- One of two upright rods that guide a needle carriage and also locate the motor plate above it.
- Foot: a socket 8.0 mm across and 6 mm deep in a block; the block's top is the datum. An M4 screw comes up through the socket's floor and reaches 9 mm into the rod.
- Head: a plate 2.5 mm thick, underside 132 mm above the datum, with a reamed 6.0 mm hole. An M4 x 10 screw clamps it from above.
- Two PTFE-lined bushes of 8 mm bore slide on it over a 72 mm stroke.
- Load: the bushes press with 74 N each in opposite directions, 13 mm apart.
- Laboratory air with some solvent vapour.
- 1,200 a year.

The bushes put a couple of 74 N x 13 mm = 960 N mm on the rod. At 7.96 mm diameter, less the M4 hole in the foot, that is about 21 MPa, so soft stainless is strong enough, and 303 cuts cleanly for the threads in both ends. The rod is turned, then ground centreless to 0.04 mm under the bush's bore, which also lets it enter the socket.

The shoulder stands 138 mm from the foot: 6 mm in the socket and 132 mm up to the plate. Above it a 5.96 mm spigot locates the plate. It is 2.2 mm long, 0.3 mm less than the plate's thickness, so the screw pulls the plate onto the shoulder and not onto the spigot's end. Both ends are tapped M4, 11 mm deep, which leaves 2 mm beyond the foot screw. About 1 mm of wall remains round the thread in the spigot.

CAD program (CadQuery, mm):

```python
"""Guide rod, upright. z = 0 is its foot, 6 mm below the block's top; PLATE_Z counts from the block's underside."""

import math
import cadquery as cq

PITCH = {2.5: 0.45, 3: 0.5, 4: 0.7, 5: 0.8}
EDGE = 0.3  # broken edges and lead-ins
BLOCK_HIGH = 18
ROD_D, ROD_PLAY, ROD_SOCKET, ROD_THREAD = 8, 0.04, 6, 11
ROD_SPIGOT, ROD_SPIGOT_LONG = 6, 2.2  # they locate the motor plate
PLATE_Z = 150


def hole(*outline):
    """The room of a hole that goes down from z = 0, from its (diameter, depth) points."""
    points = [(d / 2, -depth) for d, depth in outline]
    return cq.Workplane("XZ").polyline([(0, 0), *points]).close().revolve(360, (0, 0), (0, 1))


def point(d):
    return d / 2 / math.tan(math.radians(59))


def core_deep(depth, pitch):
    return depth + 2.5 * pitch


def tapped(d, depth):
    core, deep = d - PITCH[d], core_deep(depth, PITCH[d])
    return hole((d, 0), (d, depth), (core, depth), (core, deep), (0, deep + point(core)))


ROD_SHOULDER = PLATE_Z - BLOCK_HIGH + ROD_SOCKET
ROD_LONG = ROD_SHOULDER + ROD_SPIGOT_LONG

thread = tapped(4, ROD_THREAD)

rod = (
    cq.Workplane("XY")
    .circle((ROD_D - ROD_PLAY) / 2)
    .extrude(ROD_SHOULDER)
    .edges("%CIRCLE")
    .chamfer(EDGE)
    .faces(">Z")
    .workplane()
    .circle((ROD_SPIGOT - ROD_PLAY) / 2)
    .extrude(ROD_SPIGOT_LONG)
    .faces(">Z")
    .edges()
    .chamfer(EDGE)
    .cut(thread.translate((0, 0, ROD_LONG)))
    .cut(thread.mirror("XY"))
)

result = rod
```
